A shuttle pushes full bins with a folding dog, which needs a bearing plate on each side. We make 48 of these plates a year. All positions are from the dog's pivot, "ahead" being toward its nose.

- The dog is 9.5 mm thick and turns on an 8 mm shoulder screw whose shoulder is 25 mm long, head to nut.
- The shuttle's flat top lies 51.8 mm below the pivot.
- With the nose up, the dog's underside runs straight from 80 mm ahead and 17 mm above to 8 mm ahead and 11 mm below.
- When the dog ducks under a bin it must stop after 15 degrees, on a 6 mm pin held in both plates.
- Bins pass 17 mm above the pivot.

The nose pushes with up to 402 N, 25 mm above the pivot, and the dog's tail bears on the shuttle 48 mm behind it.

Two 6.35 mm plates set to the shoulder's 25 mm leave 12.3 mm between them, so the dog has 1.4 mm of air on each side and cannot be clamped by the nut. I cut them from S235 by laser, weld them to the shuttle, then drill the holes so that they line up. Zinc plating follows.

Each plate reaches 46 mm ahead and 18 mm behind the pivot. Its top is 13 mm above the pivot, 4 mm under the passing bins.

The pin sits 35.9 mm ahead and 12.3 mm below, where it touches the dog's underside once that has turned 15 degrees. 7 mm of plate remain in front of it.

The push and the tail's reaction (402 x 25 / 48 = 209 N) make 453 N at the pivot, or 227 N a plate. On 8 x 6.35 mm that is 4.5 MPa. At the weld, 201 N x 51.8 mm over 4,335 mm³ gives 2.4 MPa.

The model, in build123d:

```python
"""Dog cheek."""

from build123d import *

PL6 = 6.35
PL10 = 9.53
PL13 = 12.7
BASE_Z = (100, 180)
BLOCK_H = 24
BED_TOP = BASE_Z[0] + PL13
SHUTTLE_Z = BED_TOP + BLOCK_H
SHUTTLE_TOP = SHUTTLE_Z + PL10
DOG_Z = 198
DOG_FOLD = 15
ADD, CUT = Mode.ADD, Mode.SUBTRACT
X, Y, Z = Vector(1, 0, 0), Vector(0, 1, 0), Vector(0, 0, 1)
WAYS = {"x": X, "y": Y, "z": Z}


def across(axis, at):
    return Plane(WAYS[axis] * at, x_dir=Y if axis == "x" else X, z_dir=-Y if axis == "y" else WAYS[axis])


def about(half, middle=0):
    return (middle - half, middle + half)


def outline(plane, corners):
    """A sketch through corners (u, v) or (u, v, radius)."""
    with BuildSketch(plane) as sketch:
        Polygon(*[c[:2] for c in corners], align=None)
        for u, v, r in (c for c in corners if c[2:] and c[2]):
            fillet(sketch.vertices().sort_by_distance((u, v, 0))[0], r)
    return sketch.sketch


def prism(axis, span, corners, mode=ADD):
    extrude(outline(across(axis, min(span)), corners), abs(span[1] - span[0]), dir=WAYS[axis], mode=mode)


def rounds(axis, span, d, centres=((0, 0),), mode=ADD):
    with BuildSketch(across(axis, min(span))) as sketch:
        with Locations(*centres):
            Circle(d / 2)
    extrude(sketch.sketch, abs(span[1] - span[0]), dir=WAYS[axis], mode=mode)


def holes(axis, span, d, centres=((0, 0),)):
    rounds(axis, span, d, centres, CUT)


DOG_CHIN = (Vector(-80, 17), Vector(-8, -11))
DOG_STOP = ((DOG_CHIN[0] * 2 + DOG_CHIN[1] * 3) / 5 + (DOG_CHIN[1] - DOG_CHIN[0]).normalized().cross(Z) * 3).rotate(Axis.Z, DOG_FOLD)

sole = SHUTTLE_TOP - DOG_Z
with BuildPart() as part:
    prism("y", about(PL6 / 2), [(-46, sole), (18, sole), (18, 13, 5), (-46, 13, 5)])
    holes("y", about(PL6 / 2), 8)
    holes("y", about(PL6 / 2), 6, [(DOG_STOP.X, DOG_STOP.Y)])

result = part.part
```
